Ten coils are needle-wound directly on a motor's stator. This part insulates the stator's rear end, shapes the coil heads and carries the connection board. Heights count from the stator's end face, radii from the axis.

- Poles: every 36° from 0°, 1.8 mm wide; slot backs at 11.7 mm. Film liners 0.125 mm thick stand 0.5 mm out of each slot and must be trapped.
- Coils: 0.3 mm wire between radii 9.62 and 11.2 mm, heads 3.2 mm high. Leads run round behind them.
- Stator holes for location: Ø1.05 at radius 12.75 mm, 54°; a radial slot of the same width at 234°.
- Board: underside at 5.5 mm.
- Five terminal pins, 0.5 mm square and 5.6 mm long, radius 12.3 mm at 23°, 90°, 157°, 239° and 301°, tips at 6.8 mm, held firmly for wrapping.
- Room: outside radius 8.9 mm; inside an octagon 12.7 mm to its flats, 13.3 mm to its diagonals, open at 90° for 16 mm.

It has to insulate, survive solder heat close by and take fine detail, so it is moulded in flame-retardant nylon.

A 0.62 mm plate covers the yoke, and an arm reaches over each pole. The liners' 0.5 mm ends stand inside the plate's windows. On each arm a half-round saddle of 1.045 mm radius carries the wire over the end without a sharp bend, and overhangs the pole enough to trap the film.

The coil is held between two walls: a guard on the bore side, 3 mm high, and a hook behind, 0.7 mm thick. The hooks rise to 5.5 mm, so they also carry the board, and the leads are drawn round their backs.

Each pin sits in a Ø1.8 post, 3.2 mm high, with a hole 2 mm deep. The hole is Ø0.6, so only the square pin's corners bite, and the 0.6 mm wall isn't split. Two Ø1 dowels, 2 mm long, locate it until the windings clamp it down.

The model, in build123d:

```python
"""Rear insulator. Its hooks rise to carry the board, and five posts hold the terminal pins."""

import math
from build123d import *

DRAFT = 0.5  # mouldings
POLES = 10
POLE_ANGLE = 360 / POLES
POLE_W = 1.8
SLOT_BACK = 11.7
DOWEL_AT = 12.75
DOWEL_ANGLES = (54, 234)
POCKET_R = 1.5
LINER_T = 0.125
LINER_PLAY = 0.02
WALL = 0.62
RIM = (12.55, 13.15)
GATE_AT, GATE_Y, GATE_ROOM_W = 12.15, -4, 2.4  # a gap in the rim keeps the gate's stub off the cap
DOWEL_D, DOWEL_L, DOWEL_LEAD = 1, 2, 0.2
GUARD_AT, GUARD_HALF, GUARD_H, GUARD_R = 9, 2.2, 3, 1.5
SADDLE_R = POLE_W / 2 + LINER_PLAY + LINER_T
HOOK_AT = 11.2
HOOK_T = 0.7
HOOK_W = 2.2
HOOK_R = 0.25
POST_D, POST_H, POST_AT = 1.8, 3.2, 12.3
POST_ANGLES = (239, 157, 90, 23, 301)  # in the winding's order: two coils join each pin to the next, and the last to the first
TERMINAL_HOLE = 0.6
TERMINAL_DEPTH = 2
BOARD_AT = 5.5


def polar(r, angle):
    return r * math.cos(math.radians(angle)), r * math.sin(math.radians(angle))


TERMINALS = [polar(POST_AT, a) for a in POST_ANGLES]


def level(z):
    return Plane.XY.offset(z)


def octagon(size, radius, inset=0):
    flat, diagonal = size
    with BuildSketch() as outline:
        Rectangle(2 * (flat - inset), 2 * (flat - inset))
        Rectangle(2 * (diagonal - inset), 2 * (diagonal - inset), rotation=45, mode=Mode.INTERSECT)
        fillet(outline.vertices(), radius - inset)
    return outline.sketch


def back_corner(back, flank):
    """Where a slot's straight back meets a flank, in the pole's own axes."""
    along, across = polar(1, POLE_ANGLE / 2)
    return (back - flank * across) / along


def insulator(hook_h, dowel_angles):
    """Lies on the stack's end at z = 0, with an arm over each pole; its saddles and guards shut the liners in."""
    with BuildPart() as bobbin:
        with BuildSketch():
            with Locations((GUARD_AT, 0)):
                Rectangle(back_corner(SLOT_BACK, 0) - GUARD_AT, POLE_W, align=(Align.MIN, Align.CENTER))
        extrude(amount=WALL)
        # the wire runs over the saddle, between the guard and the hook
        with BuildSketch(Plane.YZ.offset(GUARD_AT + WALL)):
            with Locations((0, WALL)):
                Circle(SADDLE_R)
                Rectangle(2 * SADDLE_R, SADDLE_R, align=(Align.CENTER, Align.MAX), mode=Mode.SUBTRACT)
        extrude(amount=HOOK_AT + HOOK_T / 2 - GUARD_AT - WALL)
        with BuildSketch(Plane.YZ.offset(GUARD_AT)) as guard:
            with Locations((0, WALL)):
                Rectangle(2 * GUARD_HALF, GUARD_H - WALL, align=(Align.CENTER, Align.MIN))
            fillet(guard.vertices().group_by(Axis.Y)[-1], GUARD_R)
        extrude(amount=WALL)
        with BuildSketch(level(WALL)):
            with Locations((HOOK_AT, 0)):
                RectangleRounded(HOOK_T, HOOK_W, HOOK_R, align=(Align.MIN, Align.CENTER))
        extrude(amount=hook_h - WALL, taper=DRAFT)
    with BuildPart() as plate:
        with BuildSketch():
            add(octagon(RIM, POCKET_R))
            RegularPolygon(SLOT_BACK, POLES, major_radius=False, mode=Mode.SUBTRACT)
            with Locations((GATE_AT, GATE_Y)):
                Rectangle(1, GATE_ROOM_W, align=(Align.MIN, Align.CENTER), mode=Mode.SUBTRACT)
        extrude(amount=WALL)
        with PolarLocations(0, POLES):
            add(bobbin.part)
        with Locations(*[polar(DOWEL_AT, a) for a in dowel_angles]):
            Cylinder(DOWEL_D / 2, DOWEL_L, align=(Align.CENTER, Align.CENTER, Align.MAX))
        chamfer(plate.edges().group_by(Axis.Z)[0], DOWEL_LEAD)
    return plate.part


with BuildPart() as half:
    add(insulator(BOARD_AT, DOWEL_ANGLES))
    with BuildSketch(level(WALL)):
        with Locations(*TERMINALS):
            Circle(POST_D / 2)
    extrude(amount=POST_H - WALL)
    with Locations(level(POST_H)), Locations(*TERMINALS):
        Hole(TERMINAL_HOLE / 2, TERMINAL_DEPTH)

result = half.part
```
